What it does: closes one long side of a linear table and part of its top, beside a moving slide.

Neighbours (mm; x from the table's idler end, y outward from its middle on the motor's side, z from the mounting plane):
- Bed's side face at y 58.5. Its foot stands out to y 62 below z 18. M3 threads at z 23.5, x 83, 382, 760.
- End pieces: top at z 65.5, sides at y 58.5, the corner between them chamfered 1.5 to clear the bend. M3 threads in the top at y 54, x 5 and 830.
- Motor bracket from x 835 on.
- Slide: body out to y 57.5; screw heads up to z 62; a raised strip out to y 49 passes up through the top.
- The table's other side has the same positions counted from x 835 backwards.

Conditions: indoors, dry, light touch only; outside width of the table at most 130 above the foot, the motor bracket aside.

Quantity: 600 a year, two a table.

Laser cutting and one bend make this cover without tooling. The sheet is 1.5 mm 5052-H32, which bends without cracking where 6061-T6 might. The bend's inner radius is 1.5 mm.

The side is 48.5 mm high and ends 0.5 mm above the bed's foot. The lip is 9.5 mm wide and stops at y 50.5, which leaves the slide's strip 1.5 mm. The length of 834.2 mm keeps 0.4 mm from the motor bracket.

Since the far side's threads are the same counted from the other end, one piece fits both sides when turned round.

The three side holes are 3.8 mm for M3, to take up the error of the bend. The lip's two holes are 3.4 mm and are drilled after bending, because they lie close to it.

CAD program (build123d, mm):

```python
"""Side cover. The near cover, on the motor's side; y is negative here, where the brief counts it outward. The far one is the same piece turned end for end."""

import math
from build123d import *

CLEAR = {3: 3.4, 4: 4.5, 5: 5.5}
SHEET = 1.5
WIDTH = 120
END_H, END_Z0 = 65, 0.5  # the end pieces stand clear of the mounting plane
END_Z1 = END_Z0 + END_H
FOOT_Z = 18
SIDE_GROOVE_Z = 23.5
STRIP_W = 13
LOAD_HOLES = (108, 85)
STRIP_Y = LOAD_HOLES[1] / 2
COVER_L, COVER_GAP = 835, 1.5  # the gap on each side of a strip
COVER_Z, COVER_END_GAP = FOOT_Z + 0.5, 0.4  # the side covers clear the bed's foot and the motor bracket
LIP_Y = STRIP_Y + STRIP_W / 2 + COVER_GAP
TOP_SCREW_XS = (5, COVER_L - 5)
LIP_SCREW_Y = 54
SIDE_SCREW_XS, SIDE_HOLE = (83, 382, 760), 3.8  # the holes allow for the bend
UP = (0, 0, 1)
NEAR = (0, -1, 0)


def facing(point, out):
    """A place whose z axis points along out."""
    return Plane(point, z_dir=out).location


def turned(outline):
    """A solid of revolution about z, from (radius, z) points."""
    with BuildPart() as solid:
        with BuildSketch(Plane.XZ):
            Polygon(*outline, align=None)
        revolve(axis=Axis.Z)
    return solid.part


def plain_hole(d, deep):
    return turned([(0, 0), (d / 2, 0), (d / 2, -deep), (0, -deep)])


def sink(hole, out, points):
    """Cuts a hole at each point, in a face that looks along out."""
    with Locations(*[facing(point, out) for point in points]):
        add(hole, mode=Mode.SUBTRACT)


def bent_section(corner, u_end, v_end, t):
    """A sheet bent square: its outer corner, and where its legs end along the sketch's two axes."""
    (u, v), su, sv = corner, math.copysign(1, u_end - corner[0]), math.copysign(1, v_end - corner[1])
    with BuildSketch() as section:
        Polygon((u, v), (u_end, v), (u_end, v + sv * t), (u + su * t, v + sv * t), (u + su * t, v_end), (u, v_end), align=None)
        fillet(section.vertices().sort_by_distance((u + su * t, v + sv * t, 0))[0], t)
        fillet(section.vertices().sort_by_distance((u, v, 0))[0], 2 * t)
    return section.sketch


with BuildPart() as cover:
    with BuildSketch(Plane.YZ.offset(COVER_END_GAP)):
        add(bent_section((-WIDTH / 2, END_Z1 + SHEET), -LIP_Y, COVER_Z, SHEET))
    extrude(amount=COVER_L - 2 * COVER_END_GAP)
    sink(plain_hole(SIDE_HOLE, SHEET), NEAR, [(x, -WIDTH / 2, SIDE_GROOVE_Z) for x in SIDE_SCREW_XS])
    sink(plain_hole(CLEAR[3], SHEET), UP, [(x, -LIP_SCREW_Y, END_Z1 + SHEET) for x in TOP_SCREW_XS])

result = cover.part
```
